- Job: hold the idler pulley of a drawer's timing belt, and let the belt be tightened.
- Datum: the point on the base plate's top that lies under the pulley's axis, in the belt's mid-plane. x across, y along the belt toward the motor, z up, in mm.
- Pulley: axis at z 23. Its bearing sleeve ends at x 5, and an M5 screw through the sleeve reaches on to x 15.
- Base plate: two M4 screws from below at x 10, y ±8 reach 9 above the plate. Their slots give 4 of adjustment along y.
- The drawer's underside passes at z 46.5.
- Each of the belt's two strands is tensioned to 40 N, the drive's peak, so 80 N pulls toward +y.
- Indoors and dry; 60 a year.

A plain upright block does this: 10 thick, 28 along the belt and 33 high, milled from flat bar in two set-ups. Its face at x 5 seats the bearing sleeve. The M5 thread runs through the full 10 mm, twice the screw's diameter, so no nut is needed behind it.

The belt's pull makes 80 × 23 = 1.84 N m at the foot. Along the belt the block is 28 long, so even through the tapped holes the stress is only about 1.6 MPa. The two M4 threads are 10.5 deep for screws that reach 9, and are tapped in a jig. They end well below the pulley's thread. The top stands 13.5 under the drawer, with its corners rounded by 8.

The model, in build123d:

```python
"""Idler bracket, drawn where it stands in the machine: the brief's datum lies at (33, 40, 26), with the axes the same way."""

from build123d import *

BASE_Z = 14
PLATE = 12
FLOOR_Z = BASE_Z + PLATE
BELT_Z = 49
IDLER_Y = 40
IDLER_BRACKET = (38, 48, 28)
PITCH = {2.5: 0.45, 3: 0.5, 4: 0.7, 5: 0.8, 6: 1, 8: 1.25}
HIGH = (Align.CENTER, Align.CENTER, Align.MAX)
UP = (0, 0, 1)
DOWN = (0, 0, -1)
RIGHT = (1, 0, 0)
BACK = (0, 1, 0)
SIDES = (-1, 1)


def facing(way, *point):
    """A place whose z axis points that way."""
    return Plane(point, x_dir=BACK if way[0] else RIGHT, z_dir=way).location


def level(z, points, way=UP):
    return [facing(way, x, y, z) for x, y in points]


def flank(x, points, way=RIGHT):
    return [facing(way, x, y, z) for y, z in points]


def outline(corners):
    """A face from corners (x, y), or (x, y, radius) where they are rounded."""
    with BuildSketch(mode=Mode.PRIVATE) as sketch:
        Polygon(*[c[:2] for c in corners], align=None)
        for c in corners:
            if len(c) > 2:
                fillet(sketch.vertices().sort_by_distance((*c[:2], 0))[0], c[2])
    face = sketch.face()
    return face if face.normal_at().Z > 0 else -face


def prism(corners, start, end, plane=Plane.XY, mode=Mode.ADD):
    """Extrudes an outline between two heights over a plane."""
    extrude(plane.offset(start) * outline(corners), amount=end - start, dir=plane.z_dir, mode=mode)


def holes(places, d, depth, lead=0):
    """Holes into the face that each place lies on, with a lead-in."""
    with Locations(*places):
        Cylinder(d / 2, depth, align=HIGH, mode=Mode.SUBTRACT)
        if lead:
            Cone(d / 2, d / 2 + lead, lead, align=HIGH, mode=Mode.SUBTRACT)


def tapped(places, m, depth):
    """Blind threads; the tap drill goes three pitches deeper."""
    holes(places, m, depth)
    holes(places, round(m - PITCH[m], 1), depth + 3 * PITCH[m])


IDLER_BRACKET_SCREWS = [(sum(IDLER_BRACKET[:2]) / 2, IDLER_Y + s * 8) for s in SIDES]
x = IDLER_BRACKET[0]
y = IDLER_Y
screws = IDLER_BRACKET_SCREWS

thick, length = IDLER_BRACKET[1] - IDLER_BRACKET[0], IDLER_BRACKET[2]
with BuildPart() as part:
    y0, y1, top = y - length / 2, y + length / 2, BELT_Z + 10
    prism([(y0, FLOOR_Z), (y1, FLOOR_Z), (y1, top, 8), (y0, top, 8)], x, x + thick, Plane.YZ)
    holes(flank(x + thick, [(y, BELT_Z)]), 5, thick)
    tapped(level(FLOOR_Z, screws, DOWN), 4, 10.5)

result = part.part
```
